- 30 a year, for a hand-set display hand kept indoors.
- The part is the middle bone of the ring finger, with a hinge at each end. The pins are 4.8 mm, parallel and 27 mm apart.
- Near hinge: the previous bone's slot is 10.1 wide with its floor 7.4 behind the pin. Its square cheeks are 14.5 deep and end 4.5 past the pin. A stop rib, 4.6 wide, 1 mm off centre toward the little finger, spans 123° to 173° outside R4.5. Travel −7° to 90°.
- A 4.6 × 2 mm O-ring on the near pin must hold 0.013 N m.
- Far hinge: the fingertip's tongue is 9.6 wide, R5.6, with a stop groove 5.2 wide down to R4.0, also 1 mm off centre toward the little finger, from 53° to 180°. Its shoulders start 10 from the pin. Travel −7° to 70°. That pin has a 1 mm long teardrop head.
- Worst load: 20 N forward or back, 23 mm beyond the far pin.

With only 27 mm between pins, two hinges leave a shank 8.4 mm long, so both are kept compact.

- **Near end:** a 9.6 mm tongue of R6.5 clears the slot's floor by 0.9. Its shoulders stand 11 from the pin, outside the 8.5 that the cheeks' corners reach.
- **Brake:** a gland 7.8 across and 2 deep squeezes the ring by a quarter: (7.8 − 4.8)/2 leaves 1.5 for a 2 mm cord.
- **Stop:** the load is 20 × 50 = 1.0 N m. At R5.5 that is about 180 N on 4.6 × 2 mm, or 20 MPa.
- **Far end:** two square cheeks, 2.55 thick, run 4.5 past the pin. A rib between them stops the fingertip, and notches in their outer faces take the pin's head.

PLA printed lying on the palm side keeps the layers running from pin to pin. The gland is drilled and the bores reamed to 5.

The model, in build123d:

```python
"""Ring centre link."""

import math
from typing import NamedTuple
from build123d import *

LINK_W, TONGUE_W = 15.2, 9.6
EDGE_R = (LINK_W - TONGUE_W) / 2
CENTRE_T = 13
CHEEK_LAP = 0.8  # the square cheeks begin this far behind the slot's floor
PIN_BORE = 5
ROOT_BORE = 6
SIDE_PLAY = 0.25  # on each side of a tongue
SWING_PLAY = 0.3  # round whatever swings past a wall
SLOT_W = TONGUE_W + 2 * SIDE_PLAY
LEAD_IN, BORE_LEAD_IN = 0.5, 0.3  # on forks; on bores
DRILL_POINT = 118  # leaves the floor of each O-ring's gland
RIB_SPAN, GROOVE_WALL = 50, 1.2
SPRING_BACK = 7
KEY_L = 1


class Brake(NamedTuple):
    """The O-ring of one kind of joint, and its gland."""
    inside: float
    cord: float
    gland: float
    depth: float  # of the gland's wall


# Slip torque at a friction of 0.6, and on a pin printed 0.25 under; then the most that the weight asks, with a 20 g load
ROOT_BRAKE = Brake(5.5, 2.5, 9.5, 2.6)  # 0.09 and 0.06 N m; 0.03 N m
DIGIT_BRAKE = Brake(4.6, 2, 7.8, 2)  # 0.046 and 0.026 N m; 0.013 N m


class Hinge(NamedTuple):
    """One kind of digit joint. Lengths run from the pin; angles from straight, toward the palm side."""
    floor: float  # back to the slot's floor
    past: float  # on to the cheeks' ends
    shoulder: float  # on to the next link's shoulders
    travel: tuple
    hub: float  # out to the bottom of the stop groove
    brake: Brake
    bore: float = PIN_BORE
    rib_end: float = 180 - SPRING_BACK
    overrun: float = 0  # how far the groove runs on where a ledge, not the rib, ends the bend
    slot: float = SLOT_W


KNUCKLE = Hinge(8.2, 5.5, 11.5, (-SPRING_BACK, 90), 4.8, ROOT_BRAKE, ROOT_BORE, overrun=5)
FINGER_CENTRE = Hinge(7.4, 4.5, 11, (-SPRING_BACK, 90), 4.2, DIGIT_BRAKE)
FINGER_END = Hinge(6.8, 4.5, 10, (-SPRING_BACK, 70), 4, DIGIT_BRAKE)
FINGER_HINGES = (KNUCKLE, FINGER_CENTRE, FINGER_END)


class Digit(NamedTuple):
    mount: Location  # its first pin, from the middle of the wrist pin
    lengths: tuple  # pin to pin, pin to pin, pin to the centre of the tip
    pose: tuple  # how far each joint stands bent
    hinges: tuple = FINGER_HINGES


KNUCKLE_PITCH = 20
LONG_TIP = 23
RING = Digit(Pos(-0.5 * KNUCKLE_PITCH, 0, 86.5) * Rot(Y=-5), (44.5, 27, LONG_TIP), (11, 22.5, 9))
HANGING = (Align.CENTER, Align.CENTER, Align.MAX)


def polar(radius, angle):
    """A point of a side profile (y, z), at an angle from straight ahead toward the palm side."""
    return radius * math.sin(math.radians(angle)), radius * math.cos(math.radians(angle))


def sector(inner, outer, start, end):
    """Part of a ring round a pin, as a side profile."""
    half = (start + end) / 2
    with BuildSketch(Plane.YZ) as profile:
        with BuildLine():
            ThreePointArc(polar(inner, start), polar(inner, half), polar(inner, end))
            Line(polar(inner, end), polar(outer, end))
            ThreePointArc(polar(outer, end), polar(outer, half), polar(outer, start))
            Line(polar(outer, start), polar(inner, start))
        make_face()
    return profile.sketch


def teardrop(radius, plane):
    """A circle with a point toward the back of the hand, which prints without support."""
    with BuildSketch(plane) as profile:
        with BuildLine():
            ThreePointArc(polar(radius, -45), (radius, 0), polar(radius, 225))
            Polyline(polar(radius, 225), (-radius * math.sqrt(2), 0), polar(radius, -45))
        make_face()
    return profile.sketch


def mirrored(half):
    """The corners of an outline that is symmetric about its sketch's upright axis, from those of one half."""
    return [*half, *[(-across, up) for across, up in reversed(half)]]


def eye(bore, width):
    """A round bore for a pin, with a lead-in at both ends."""
    radius, end = bore / 2, width / 2
    half = [(end, 0), (end, radius + BORE_LEAD_IN), (end - BORE_LEAD_IN, radius)]
    with BuildPart() as bored:
        with BuildSketch():
            Polygon(*mirrored(half), align=None)
        revolve(axis=Axis.X)
    return bored.part


def pin_seats(bore, width):
    """The bore through both cheeks. At each outer face it is a teardrop, the notch for a pin's head."""
    with BuildPart() as seats:
        add(eye(bore, width))
        for start in (-width / 2, width / 2 - KEY_L):
            extrude(teardrop(bore / 2, Plane.YZ.offset(start)), amount=KEY_L, dir=(1, 0, 0))
    return seats.part


def gland(brake, width):
    """The counterbore for an O-ring in the +x side of a tongue, with a lead-in."""
    radius, face = brake.gland / 2, width / 2
    point = face - brake.depth - radius / math.tan(math.radians(DRILL_POINT / 2))
    with BuildPart() as bored:
        with BuildSketch():
            Polygon((point, 0), (face, 0), (face, radius + BORE_LEAD_IN), (face - BORE_LEAD_IN, radius),
                    (face - brake.depth, radius), align=None)
        revolve(axis=Axis.X)
    return bored.part


def slot(width, floor, past, depth):
    """The gap between two cheeks, flared at its mouth."""
    with BuildPart() as gap:
        with BuildSketch(Plane.XZ):
            Polygon(*mirrored([(width / 2, -floor), (width / 2, past - LEAD_IN), (width / 2 + LEAD_IN, past)]), align=None)
        extrude(amount=depth / 2, both=True)
    return gap.part


def stop_track(hinge, profile, play=0):
    """A side profile, drawn across the part of the tongue that the gland leaves free."""
    with BuildPart() as track:
        extrude(Pos(X=-hinge.brake.depth / 2) * profile, amount=(TONGUE_W - hinge.brake.depth) / 2 - GROOVE_WALL - play, both=True)
    return track.part


def fork(hinge, width, thickness, back):
    """Two square cheeks round a pin at the origin, on a block that reaches back, with the stop rib between them."""
    rib = sector(hinge.hub + SWING_PLAY, thickness, hinge.rib_end - RIB_SPAN, hinge.rib_end)
    with BuildPart() as gap:
        add(slot(hinge.slot, hinge.floor, hinge.past, thickness))
        add(stop_track(hinge, rib, SWING_PLAY), mode=Mode.SUBTRACT)
    with BuildPart() as cheeks:
        with Locations((0, 0, hinge.past)):
            Box(width, thickness, hinge.past + back, align=HANGING)
        add(gap.part, mode=Mode.SUBTRACT)
    return cheeks.part


def link(thickness, length, near, far=None):
    """A round-ended tongue, a shank with rounded edges, and at the far end a fork or the roll of a fingertip."""
    shank_end = length - far.floor - CHEEK_LAP if far else length
    with BuildPart() as part:
        # Tongue
        with BuildSketch(Plane.YZ):
            Circle(thickness / 2)
            Rectangle(thickness, near.shoulder, align=(Align.CENTER, Align.MIN))
        extrude(amount=TONGUE_W / 2, both=True)
        # Stop groove, as long as the rib and the travel together
        groove = sector(near.hub, thickness, near.rib_end - RIB_SPAN - near.travel[1] - near.overrun, near.rib_end - near.travel[0])
        add(stop_track(near, groove), mode=Mode.SUBTRACT)
        # Eye and gland
        add(eye(near.bore, TONGUE_W), mode=Mode.SUBTRACT)
        add(gland(near.brake, TONGUE_W), mode=Mode.SUBTRACT)
        # Shank
        with BuildSketch(Plane.XY.offset(near.shoulder)):
            RectangleRounded(LINK_W, thickness, EDGE_R)
        extrude(amount=shank_end - near.shoulder)
        # Fork or tip
        with Locations((0, 0, length)):
            if far:
                add(fork(far, LINK_W, thickness, far.floor + CHEEK_LAP))
                add(pin_seats(far.bore, LINK_W), mode=Mode.SUBTRACT)
            else:
                Cylinder(thickness / 2, LINK_W, rotation=(0, 90, 0))
    return part.part


digit = RING

result = link(CENTRE_T, digit.lengths[1], *digit.hinges[1:])
```
